We need a small arm that carries one pivot of a tilting joint on a leg-measuring frame. Four go into each frame, 40 a year, and any arm must fit any place without hand fitting.

Measure from the pivot axis. The arm lies on the flat side of a yoke, 8 mm wide, which begins 19.5 mm from the axis and ends at 38. The yoke has M3 threads at 25.5 and 31.5 mm, for cap screws with 5.5 mm heads. Two 2 mm dowels at 21.5 and 35.5 stand 2 mm out of it. The pivot runs in a pressed bush of 5.5 mm outside diameter. Between the bush's flange and the pivot's washer there are 2.65 mm for the arm. Past the axis, away from the yoke, 8 mm are free.

At worst the pivot pushes 100 N square to the arm's flat face, together with 350 N along the arm.

The 2.65 mm gap makes this a thin plate, so bending out of its plane decides the material. At 2.5 mm thick and 8 wide, the section that counts lies beside the nearer dowel, just short of the first screw's head: 5.98 × 2.5² / 6 = 6.2 mm³. There 100 N × 21.5 mm gives 345 MPa, and the pull along the arm brings it to about 370. 6061-T6 yields at about 240 MPa; 7075-T6 holds about 470.

The outline is laser-cut. The mill then cuts what has to locate: a 2.02 mm hole for the far dowel, and for the near one a slot just as wide but 0.4 mm longer. The hole sets the height and the slot only the direction, so small errors in dowel spacing do not matter.

The bush's seat is reamed in a jig that holds the arm on two dowels, as the yoke does. The end is rounded and stops 6 mm past the axis.

CAD program (FreeCAD, mm):

```python
"""Fork arm."""

import FreeCAD as App
import Part
from FreeCAD import Vector

CLEARANCE = {2: 2.4, 3: 3.4, 4: 4.5}
PIN_FIT = 2.02
YOKE_T = 8
YOKE_SHOULDER = 38
TIP_R = 1
ARM_T, ARM_TOP, ARM_BELOW, ARM_R = 2.5, YOKE_SHOULDER, 6, 2.5
ARM_SCREWS = (25.5, 31.5)
ARM_PINS = (21.5, 35.5)  # two dowels set each arm, and with it the tilt axis
ARM_SLOT = 0.4  # the lower dowel stands in a slot that is so much longer than wide: any arm goes on any yoke
BUSH_D = 5.5


def arm_blank():
    blank = Part.makeBox(YOKE_T, ARM_TOP + ARM_BELOW, ARM_T, Vector(-YOKE_T / 2, -ARM_BELOW, 0))
    for y, radius in ((-ARM_BELOW, ARM_R), (ARM_TOP, TIP_R)):
        corners = [
            e for e in blank.Edges
            if abs(e.CenterOfMass.y - y) < 1e-4 and abs(e.CenterOfMass.z - ARM_T / 2) < 1e-4
        ]
        blank = blank.makeFillet(radius, corners)
    return blank


def arm_slot():
    r = PIN_FIT / 2
    low, high = ARM_PINS[0] - ARM_SLOT / 2, ARM_PINS[0] + ARM_SLOT / 2
    slot = Part.Wire([
        Part.LineSegment(Vector(r, low, 0), Vector(r, high, 0)).toShape(),
        Part.Arc(Vector(r, high, 0), Vector(0, high + r, 0), Vector(-r, high, 0)).toShape(),
        Part.LineSegment(Vector(-r, high, 0), Vector(-r, low, 0)).toShape(),
        Part.Arc(Vector(-r, low, 0), Vector(0, low - r, 0), Vector(r, low, 0)).toShape(),
    ])
    return Part.Face(slot).extrude(Vector(0, 0, ARM_T))


holes = [Part.makeCylinder(BUSH_D / 2, ARM_T)]
for y in ARM_SCREWS:
    holes.append(Part.makeCylinder(CLEARANCE[3] / 2, ARM_T, Vector(0, y, 0)))
holes.append(Part.makeCylinder(PIN_FIT / 2, ARM_T, Vector(0, ARM_PINS[1], 0)))
holes.append(arm_slot())

arm = arm_blank().cut(holes)

result = arm
Part.show(result)
```
